A satellite receiver with compass stands on a thin mast beside a drone's cover, and this part holds the mast to the deck. The deck is a 2 mm aluminium plate with a 10.3 mm hole; take its upper face as zero. Below it there is 50 mm of free height and a circle of 20 mm.

The mast is a tube, 8 mm outside and 5 mm inside, and its lower end should stand 8 mm above the deck. The receiver's 2.5 mm lead comes down inside and must carry on through the deck without meeting an edge that narrows the way. Allow for a knock by hand of 30 N, sideways, 225 mm above the deck. It lives outdoors, close to a compass, so nothing magnetic. We build 150 a year.

Everything here is round, so I turn it from 6061-T6 bar, which is non-magnetic, and anodise it with the thread masked.

A 22 mm flange spreads the knock over the thin deck. Tipping about its rim, 30 N × 225 mm / 11 mm pulls the stem with 614 N. The weakest stem section is the 8.4 mm relief with its 5 mm bore, 36 mm², so the pull alone makes 17 MPa. The nut tilts with the stem and bends it too: if the relief, with its section modulus of 51 mm³, took the whole 6,750 N mm, that would add 133 MPa. The 150 MPa together stay below the 240 MPa at which 6061-T6 yields.

Below the deck the stem carries an M10 × 1 thread, 7 mm long, for one thin nut. The relief lies within the plate's thickness, so the nut runs right up to the plate. The drone's vibration could loosen a plain thin nut and let the compass turn, so it is set with medium thread lock.

Above the flange the body tapers to 12 mm and holds the mast in an 8.1 mm bore, 16 mm deep, enough to bond it square. The bore steps down to 5 mm at the mast's seat, flush with the tube's inside, so the lead passes freely.

CAD program (CadQuery, mm):

```python
"""Mast foot."""

import cadquery as cq

TUBE_PLAY = 0.1
MAST_D = 8
MAST_FOOT = 22


def turned(points):
    """Revolves corners (diameter, z) about z."""
    return (
        cq.Workplane("XZ")
        .polyline([(d / 2, z) for d, z in points])
        .close()
        .revolve(360, (0, 0, 0), (0, 1, 0))
    )


MAST_SEAT = 8

foot = turned([
    (5, -9), (9, -9), (10, -8.5), (10, -2), (8.4, -2), (8.4, 0),
    (MAST_FOOT, 0), (MAST_FOOT, 5), (13, 12), (12, 24),
    (MAST_D + TUBE_PLAY, 24), (MAST_D + TUBE_PLAY, MAST_SEAT), (5, MAST_SEAT),
])

result = foot
```
